Closing the underside of a small robot servo, this cover also gives a bracket something to grip. Depths count from its seam with the 35.8 × 19.5 mm case, and x from the case's centre toward the output. At x −10.7 a 12 mm motor can reaches 3.9 mm deep and its 9 mm cap 5.5 mm, while two solder tabs beside the cap, out to 4.9 mm from its axis, need room with their 0.7 mm leads down to 5.2 mm; the case's lip, 34.5 × 18.2 mm outside and passing the screws at 1.75 mm radius, reaches 0.8 mm deep; a circuit board's underside lies at 1.0 mm; and at x 8.9 a finished lead must pass with its 6.0 × 5.6 mm plug, and a rubber bush on its wires needs a 7.4 × 7.8 mm seat, 3.9 mm deep. Four 1.6 mm screws at (±15.75, ±7.6) reach 3.9 mm deep and pull the case together, while the bracket's jaw bears at 6.4 mm, with three round-tipped ribs a side at x −10.7, −8.7 and −6.7 that need notches 1.4 mm wide and at least 0.6 mm deep. The yearly need is 10,000, for dusty rooms.

PA6-GF30 takes thread-forming screws directly, so the corners have 1.35 mm pilot holes and no inserts. Moulding forms the pad, wells and collar in one shot.

Only the bracket's pad goes down to 6.4 mm; the rest of the cover stops at 4.9 mm. The motor's cap goes into the pad, with 0.15 mm of room under it and 0.75 mm of floor left. A round bulge of 5.9 mm radius keeps about 1.1 mm of wall behind that well. The notches are 0.8 mm deep at the nominal flank and about 0.75 mm after draft.

The window is 6.0 × 6.4 mm, which gives the plug 0.4 mm of play each way. A 1.0 mm collar round the bush's seat squeezes the bush as the cover goes on, and its flared mouth starts the rubber. A rebate at the seam takes the case's lip with 0.1 mm of play, against dust.

The part in build123d (millimetres):

```python
"""Bottom cover, drawn with its pad upward: z = 0 is the main outer face and the seam lies at z = -4.9, so a depth from the seam is z + 4.9.

MOTOR_FACE, BOARD_Z and COLLAR_TOP are heights over that face into the servo, toward negative z.
"""

from math import copysign, radians, tan
from build123d import *

LENGTH, WIDTH, CORNER = 35.8, 19.5, 2.3
LOW_SEAM = 4.9
EDGE = 0.25
COVE, LEAD_IN = 0.3, 0.3  # inside radii and chamfers at the mouths of seats
DRAFT = 0.6
SLOPE = tan(radians(DRAFT))
WALL, SKIN = 1.1, 1.0  # side walls; roofs, floors and webs
LIP, LIP_HIGH, LIP_PLAY = 0.45, 0.8, 0.1  # thickness, height and play of the case's dust lip
OUTPUT = (8.9, 0)
MOTOR = (-10.7, 0)
PAD = 1.5
PAD_FROM = -13.6
BOTTOM_PAD_TO = -5.0
PAD_CORNER = 0.8
PAD_EDGE = 0.15
BOTTOM_BULGE = 5.9
NOTCH_X, NOTCH_PITCH, NOTCH_WIDE, NOTCH_ROUND = -8.7, 2.0, 1.4, 0.5
NOTCH_DEEP = 0.8
SCREW_INSET = 2.15
SCREW_X, SCREW_Y = LENGTH / 2 - SCREW_INSET, WIDTH / 2 - SCREW_INSET
SCREWS = [(i * SCREW_X, j * SCREW_Y) for i in (-1, 1) for j in (-1, 1)]
SCREW_CLEAR, SCREW_PILOT, POST = 1.8, 1.35, 2.2  # holes, and the corner post's radius
BREAK = 0.1
MOTOR_D = 12
MOTOR_FACE = 14.4
CAN_LONG = 13.4
CAP_D = 9
CAP_LONG = 1.6
MOTOR_ROOM, MOTOR_END_ROOM = 0.2, 0.15  # the bottom cover's wells stand so far round and under can and cap
BOARD_THICK = 1.0
BOARD_Z = LOW_SEAM - BOARD_THICK
LEDGES = [(x, j * (WIDTH / 2 - WALL)) for x in (-3.2, 11.2) for j in (-1, 1)]
LEDGE_WIDE, LEDGE_OUT, LEDGE_PLAY = 1.0, 0.9, 0.1
PLUG_WIDE = 6
PLUG_HIGH = 5
PLUG_RIB = 0.6
EXIT_PLAY, EXIT_CORNER = 0.4, 0.5  # the plug passes through the cover's window
EXIT_LONG, EXIT_WIDE = PLUG_HIGH + PLUG_RIB + EXIT_PLAY, PLUG_WIDE + EXIT_PLAY
BUSH_LEDGE = 0.7
COLLAR_TOP = 2.8
STANDING = (Align.CENTER, Align.CENTER, Align.MIN)


def level(z):
    return Plane.XY.offset(z)


def room(grown=0.0):
    """The plan inside the walls, with a post in each corner."""
    with BuildSketch() as plan:
        Rectangle(LENGTH - 2 * (WALL - grown), WIDTH - 2 * (WALL - grown))
        with GridLocations(LENGTH, WIDTH, 2, 2):
            RectangleRounded(2 * (SCREW_INSET + POST - grown), 2 * (SCREW_INSET + POST - grown), POST - grown, mode=Mode.SUBTRACT)
        at_walls = [v for v in plan.vertices() if abs(v.X) > SCREW_X + BREAK or abs(v.Y) > SCREW_Y + BREAK]
        fillet(at_walls, 2 * COVE + grown)
    return plan.sketch


def drafted(plan, root, end, radius=0.0):
    """A prism on the plan that narrows by the draft from height root to height end, where its edge may be rounded."""
    with BuildPart() as prism:
        extrude(level(root) * plan, end - root, dir=(0, 0, 1))
        draft(prism.faces().sort_by(Axis.Z)[1:-1], level(root), DRAFT if end > root else -DRAFT)
        if radius:
            fillet(prism.edges().group_by(Axis.Z)[-1 if end > root else 0], radius)
    return prism.part


def exit_plan(grown=0.0):
    """The cable's window; grown, the bush and its collar."""
    with BuildSketch() as plan:
        RectangleRounded(EXIT_LONG + 2 * grown, EXIT_WIDE + 2 * grown, EXIT_CORNER + grown)
    return plan.sketch


def cover_shell(seam, face, pad_to, pad_nose, bulge):
    """A cover from its seam up to its face, with the notched pad on it."""
    with BuildPart() as shell:
        with BuildSketch(level(seam)):
            RectangleRounded(LENGTH, WIDTH, CORNER)
        extrude(amount=face - seam, taper=DRAFT)
        fillet(shell.edges().group_by(Axis.Z)[-1], EDGE)
        with BuildSketch(level(seam)) as pad:
            with Locations(((PAD_FROM + pad_to) / 2, 0)):
                Rectangle(pad_to - PAD_FROM, WIDTH)
            fillet(pad.vertices().group_by(Axis.X)[0], PAD_CORNER)
            fillet(pad.vertices().group_by(Axis.X)[-1], pad_nose)
            with Locations(MOTOR):
                Circle(bulge)
            with Locations((pad_to, 0)):
                Rectangle(LENGTH, WIDTH, align=(Align.MIN, Align.CENTER), mode=Mode.SUBTRACT)
        extrude(amount=face + PAD - seam, taper=DRAFT)
        fillet(shell.edges().group_by(Axis.Z)[-1], PAD_EDGE)
        with BuildSketch(level(face)):
            with Locations((NOTCH_X, 0)), GridLocations(NOTCH_PITCH, WIDTH, 3, 2):
                RectangleRounded(NOTCH_WIDE, 2 * NOTCH_DEEP, NOTCH_ROUND)
        extrude(amount=PAD, mode=Mode.SUBTRACT)
        # Room, rebate for the lip and hollow of the pad
        add(drafted(room(), seam, face - SKIN, COVE), mode=Mode.SUBTRACT)
        with BuildSketch(level(seam)):
            add(room(LIP + LIP_PLAY))
        extrude(amount=LIP_HIGH + BREAK, mode=Mode.SUBTRACT)
        with BuildSketch(mode=Mode.PRIVATE) as hollow:
            with Locations(((PAD_FROM + pad_to) / 2, 0)):
                RectangleRounded(pad_to - PAD_FROM - 2 * SKIN, WIDTH - 2 * (NOTCH_DEEP + SKIN), max(pad_nose - SKIN, 2 * COVE))
        add(drafted(hollow.sketch, face - SKIN, face + PAD - SKIN, COVE), mode=Mode.SUBTRACT)
    return shell.part


with BuildPart() as cover:
    add(cover_shell(-LOW_SEAM, 0, BOTTOM_PAD_TO, PAD_CORNER, BOTTOM_BULGE))
    # Wells for the motor's can and brush cap, ledges under the board and the collar of the cable bush
    for d, long in ((MOTOR_D, CAN_LONG), (CAP_D, CAN_LONG + CAP_LONG)):
        deep = LOW_SEAM - MOTOR_FACE + long + MOTOR_END_ROOM
        with Locations((*MOTOR, -LOW_SEAM)):
            Cone(d / 2 + MOTOR_ROOM + SLOPE * deep, d / 2 + MOTOR_ROOM, deep, align=STANDING, mode=Mode.SUBTRACT)
    with BuildSketch(level(-SKIN)):
        with Locations(LEDGES):
            Rectangle(LEDGE_WIDE, 2 * LEDGE_OUT)
    extrude(amount=SKIN + LEDGE_PLAY - BOARD_Z, taper=DRAFT)
    with BuildSketch(level(-SKIN)):
        with Locations(OUTPUT):
            add(exit_plan(BUSH_LEDGE + SKIN))
    extrude(amount=SKIN - COLLAR_TOP, taper=DRAFT)
    # The bush's seat and the window under it, each with a flared mouth
    for mouth, grown, deep in ((-COLLAR_TOP, BUSH_LEDGE, COLLAR_TOP - SKIN), (0, 0, -SKIN)):
        for flare, amount, taper in ((0, deep, 0), (LEAD_IN, copysign(2 * LEAD_IN, deep), 30)):
            with BuildSketch(level(mouth)):
                with Locations(OUTPUT):
                    add(exit_plan(grown + flare))
            extrude(amount=amount, taper=taper, mode=Mode.SUBTRACT)
    # Pilot holes for the case screws
    with Locations([(*at, -LOW_SEAM) for at in SCREWS]), Locations(Plane.YX):
        CounterSinkHole(SCREW_PILOT / 2, SCREW_CLEAR / 2, LOW_SEAM, 90)

result = cover.part
```
